A thin metal cover over a motor's sensor must keep out drips and 1 mm wires (IP42). This part seals its rim. Datum: the flat face of the motor's end bracket, on the shaft's axis.

- The bracket and the cover share a cross-shaped outline: 60 over all, arms 39.5 wide, outer corners R2, inner corners R5. The cover's rim is 1.3 wide. The bracket's sides have draft, which makes its face 0.09 smaller all round.
- A drum of 53 diameter rises through the middle. Ears 6 wide reach out from it round four screws at (25.5, -15.25) and each quarter turn.
- Bolt heads of 5.5 stand on the face at (25.5, 15.25) and each quarter turn.
- Metal stops hold the closed gap at 0.8.
- In the middle of the +y arm the cover's rim is open for 10, where the sensor's lead comes out. A rubber bush fills the opening and stands on this part.
- Up to 85 °C, some oil mist.
- 20,000 a year.

With the gap fixed at 0.8, the sheet's thickness sets the squeeze. One millimetre gives 20%, enough to take up small unevenness in the two faces without bending a thin cover. Ordinary sheet may be 0.2 thin, which would leave no squeeze at all, so it must be ordered at 1 ± 0.1; that gives 11 to 27%. Under the lead's bush no metal sets the squeeze: the two rubbers share it. NBR suits 85 °C and oil mist.

The outline follows the cover's, 0.1 inside it, which brings it level with the edge of the bracket's face. Squeezed, the rubber swells outward by about 0.15, so a thin line of it shows, some 0.05 proud of the cover and 0.15 of the bracket. The seal doesn't suffer. The middle is cut to 53.6, which clears the drum by 0.3. Eight notches 6.1 wide pass the ears and the bolt heads. At these notches the strip narrows to 1.35, and it still lies under the full width of the cover's rim inside its own edge. Elsewhere it is about 3 wide, which keeps the loop manageable when it is laid over the drum. The ears also stop it from turning.

It is a flat shape with no moulded detail, so a steel-rule die cuts it from sheet.

CAD program (build123d, mm):

```python
"""Cover gasket."""

import math
from build123d import *

SIZE = 60
LOBE_W = 39.5
LOBE_R = 2
RELIEF_R = 5
BOLT_X, BOLT_Y = 25.5, 15.25  # one corner of each lobe holds a tie bolt, the other a cover screw
DRUM_D = 53
EAR_D = 6
GASKET_T = 1


def polar(radius, angle):
    return radius * math.cos(math.radians(angle)), radius * math.sin(math.radians(angle))


def turned(x, y, angle):
    return polar(math.hypot(x, y), math.degrees(math.atan2(y, x)) + angle)


TIE_BOLTS = [turned(BOLT_X, BOLT_Y, 90 * k) for k in range(4)]
COVER_SCREWS = [turned(BOLT_X, -BOLT_Y, 90 * k) for k in range(4)]


def outline(*corners, plane=Plane.XZ):
    """A closed sketch through corners (u, v) or (u, v, fillet radius)."""
    with BuildSketch(plane) as sketch:
        Polygon(*[corner[:2] for corner in corners], align=None)
        for u, v, radius in (corner for corner in corners if len(corner) == 3):
            fillet(sketch.vertices().sort_by_distance((u, v, 0))[0], radius)
    return sketch.sketch


def body_corners(inset=0, edge=None):
    """The twelve corners of the four-lobed section, each with its radius."""
    far, side, edge = SIZE / 2 - inset, LOBE_W / 2 - inset, edge or LOBE_R - inset
    return [(*turned(x, y, 90 * k), radius) for k in range(4) for x, y, radius in ((far, -side, edge), (far, side, edge), (side, side, RELIEF_R + inset))]


def body_section(z=0, inset=0, edge=None):
    return outline(*body_corners(inset, edge), plane=Plane.XY.offset(z))


with BuildPart() as gasket:
    with BuildSketch() as shape:
        add(body_section(0, 0.1))
        Circle(DRUM_D / 2 + 0.3, mode=Mode.SUBTRACT)
        for x, y in TIE_BOLTS + COVER_SCREWS:
            SlotCenterPoint((0.9 * x, 0.9 * y), (x, y), EAR_D + 0.1, mode=Mode.SUBTRACT)
        fillet([v for v in shape.vertices() if abs(math.hypot(v.X, v.Y) - DRUM_D / 2 - 0.3) < 0.01 and abs(v.Y) > 1], 0.8)
    extrude(amount=GASKET_T)

result = gasket.part
```
